This link nods in a robot's wrist fork and holds the drive of the last axis. From the nodding axis and the fork's mid-plane: the cheeks are 105 mm to each side and the fork's root is 228 mm behind. On the right a reducer's output, 170 mm pilot with twelve M12 threads on a 104 mm circle and a 10 mm pin 75 mm ahead of the axis, ends 88 mm out. On the left a hollow trunnion of 128 mm is pressed in up to a shoulder, 130 mm across, that lies 95 mm out. In front, 124 mm ahead, sits a reducer with a 150 mm pilot, a 185 mm flange and eight M8 screws on 168 mm. Its motor, 100 mm square, reaches back to 109 mm behind the axis. The nodding drive peaks at 2,900 N m; 40 are needed a year.

A hollow body with seats on three sides suits a sand casting with one core. Ductile iron takes the shocks, and 40 a year pay for a pattern. Walls of 12 to 16 mm surround the motor; at top and bottom they thin to 10 mm round its front end and to 9 mm beside the left boss. The rear wall ends 130 mm behind the axis, and its edges swing at 147 mm, well inside the 228 mm to the fork's root.

The right side has a 7 mm recess for the reducer's pilot and an 18 mm web for its screws. At the peak each of the twelve must resist 2,900 / (12 × 0.052) = 4.6 kN of slip, which M12 clamping holds by friction.

Those screws go in from inside. Their heads span 122 mm, so the left bore's 128 mm lets heads and key through before the trunnion is pressed in. A 1 mm lead-in, as the other seats have, would open this bore to 130 mm and take away the whole face on which the trunnion's 130 mm shoulder stops. Here the lead-in is 0.3 mm, which leaves the shoulder a ring 0.7 mm wide. The front bore of 150 mm passes the motor together with its reducer.

Three sides are machined, and two small seats reamed in the top take a gauge for the zero positions.

CAD program (build123d, mm):

```python
"""Tilt housing."""

import math
from collections import namedtuple
from build123d import *

X, Y, Z = Vector(1, 0, 0), Vector(0, 1, 0), Vector(0, 0, 1)
Bolts = namedtuple("Bolts", "circle count d")
Reducer = namedtuple("Reducer", "name sold_as flange pilot back rim body length hub bore case_bolts hub_bolts ratio kg")
CLEARANCE = {3: 3.4, 4: 4.5, 5: 5.5, 6: 6.6, 8: 9, 10: 11, 12: 13.5, 16: 17.5, 24: 25}
LEAD_IN = 1
STOP_LEAD_IN = 0.3  # of the left bore: the trunnion's shoulder, 130 across, stops on the face round it
DOWEL = 10
RECESS = 7
MASTER = (7, 8)  # one reamed seat on each side of every axis: a gauge with two pins enters both only at the axis's zero
WRIST_GEAR = Reducer("Wrist reducer", "hollow cycloidal reducer 245 mm 37:1 1300 Nm, tilting 5700 Nm", 245, 200, 35, 22, 48, 60, 170, 34, Bolts(223, 12, 10), Bolts(104, 12, 12), 37, 20)
FLANGE_GEAR = Reducer("Flange reducer", "cycloidal reducer 185 mm 121:1 630 Nm, greased for life", 185, 150, 38, 18, 40, 50, 124, 0, Bolts(168, 8, 8), Bolts(76, 8, 10), 121, 9)
TILT_WEB = 18
TILT_SIDE = 95
TILT_REAR = -130
TILT_FRONT = 124
TILT_BORE = 128
ADD, CUT = Mode.ADD, Mode.SUBTRACT
UPRIGHT = (Align.CENTER, Align.CENTER, Align.MIN)


def polar(radius, angle):
    return radius * math.cos(math.radians(angle)), radius * math.sin(math.radians(angle))


def ring_of(bolts):
    """The places of a bolt circle, straddling the centre lines."""
    return [polar(bolts.circle / 2, (k + 0.5) * 360 / bolts.count) for k in range(bolts.count)]


def facing(origin, way):
    """A work plane at origin that looks along way."""
    return Plane(Vector(origin), x_dir=Y if abs(way.X) > 0.9 else X, z_dir=way)


def outline(corners):
    """A face through corners (x, y) or (x, y, radius)."""
    points, ends = [Vector(c[0], c[1]) for c in corners], []
    for k, (corner, p) in enumerate(zip(corners, points)):
        if len(corner) < 3 or not corner[2]:
            ends.append((p, None, p))
            continue
        a, b = (points[k - 1] - p).normalized(), (points[(k + 1) % len(points)] - p).normalized()
        half = math.radians(a.get_angle(b)) / 2
        back = corner[2] / math.tan(half)
        ends.append((p + a * back, p + (a + b).normalized() * (corner[2] / math.sin(half) - corner[2]), p + b * back))
    edges = []
    for (start, middle, end), following in zip(ends, ends[1:] + ends[:1]):
        edges += [Edge.make_three_point_arc(start, middle, end)] if middle is not None else []
        edges += [Edge.make_line(end, following[0])] if (following[0] - end).length > 1e-6 else []
    return Face(Wire(edges))


def panel(x0, x1, y0, y1, radius=0):
    return outline([(x0, y0, radius), (x1, y0, radius), (x1, y1, radius), (x0, y1, radius)])


def disc(plane, d, z0, z1, mode=ADD, at=((0, 0),)):
    with Locations(plane.offset(z0)), Locations(*at):
        Cylinder(d / 2, z1 - z0, align=UPRIGHT, mode=mode)


def turned(plane, profile, mode=ADD):
    """Revolves a profile of (radius, height) or (radius, height, fillet) about the plane's normal."""
    upright = Plane(plane.origin, x_dir=plane.x_dir, z_dir=-plane.y_dir)
    revolve(upright * outline(profile), Axis(plane.origin, plane.z_dir), mode=mode)


def blend(plane, sections, mode=ADD, ruled=False):
    """Lofts through (height, face) above plane."""
    loft([plane.offset(z) * face for z, face in sections], ruled=ruled, mode=mode)


def holes(plane, at, d, depth):
    disc(plane, d, -depth, 0, CUT, at)


def through(plane, at, thread, depth):
    holes(plane, at, CLEARANCE[thread], depth)


def tapped(plane, at, thread, depth=None):
    holes(plane, at, thread, depth or 2 * thread + 6)


def seat(plane, d, depth, stock=0, open_end=False, lead_in=LEAD_IN):
    """A bored seat with its lead-in; with stock, the cored hole that it is bored from."""
    r, floor = d / 2 - stock, -depth + (0 if open_end else stock)
    mouth = [(r, stock + 1), (0, stock + 1)] if stock else [(r, -lead_in), (r + lead_in, 0), (0, 0)]
    turned(plane, [(0, floor), (r, floor), *mouth], CUT)


def hub_seat(plane, reducer, web, stock):
    """Where a link sits on a reducer's output: the pilot recess, the bolt circle and the hole for its dowel."""
    seat(plane, reducer.hub, RECESS, stock)
    if not stock:
        through(plane, ring_of(reducer.hub_bolts), reducer.hub_bolts.d, RECESS + web)
        holes(plane, [(dowel_radius(reducer), 0)], DOWEL, RECESS + 8)


def dowel_radius(reducer):
    return reducer.hub / 2 - 10


def case_seat(plane, reducer, depth, stock, thread_depth=None):
    """Where a reducer's case sits in a housing."""
    seat(plane, reducer.pilot, depth, stock, open_end=True)
    if not stock:
        tapped(plane, ring_of(reducer.case_bolts), reducer.case_bolts.d, thread_depth)


def master_seat(point, way):
    d, depth = MASTER
    disc(facing(point, way), d, -depth, 3, CUT)


ALONG_X = facing((0, 0, 0), X)
stock = 0

right, left, front = facing((0, -TILT_SIDE, 0), -Y), facing((0, TILT_SIDE, 0), Y), ALONG_X.offset(TILT_FRONT)
with BuildPart() as housing:
    blend(ALONG_X, [(TILT_REAR, panel(-70, 70, -68, 68, 26)), (-95, panel(-84, 84, -82, 82, 34)), (40, panel(-84, 84, -86, 86, 44)), (96, panel(-88, 88, -88, 88, 84))], ruled=True)
    disc(front, FLANGE_GEAR.flange + 1, -32, stock)
    disc(right, WRIST_GEAR.hub + 16, -25, stock)
    disc(left, TILT_BORE + 30, -25, stock)
    blend(ALONG_X, [(TILT_REAR + 12, panel(-60, 60, -58, 58, 16)), (-90, panel(-70, 70, -70, 70, 24)), (62, panel(-70, 70, -72, 72, 40))], CUT, ruled=True)
    disc(ALONG_X, FLANGE_GEAR.pilot + 4, 60, TILT_FRONT - 26, CUT)
    disc(right, TILT_BORE, -60, -RECESS - TILT_WEB, CUT)
    disc(left, TILT_BORE + 4, -60, -24, CUT)
    case_seat(front, FLANGE_GEAR, 27, stock)
    hub_seat(right, WRIST_GEAR, TILT_WEB, stock)
    seat(left, TILT_BORE, 26, stock, open_end=True, lead_in=STOP_LEAD_IN)
    if not stock:
        master_seat((0, 0, 85), Z)
        master_seat((110, 0, 93), Z)

result = housing.part
```
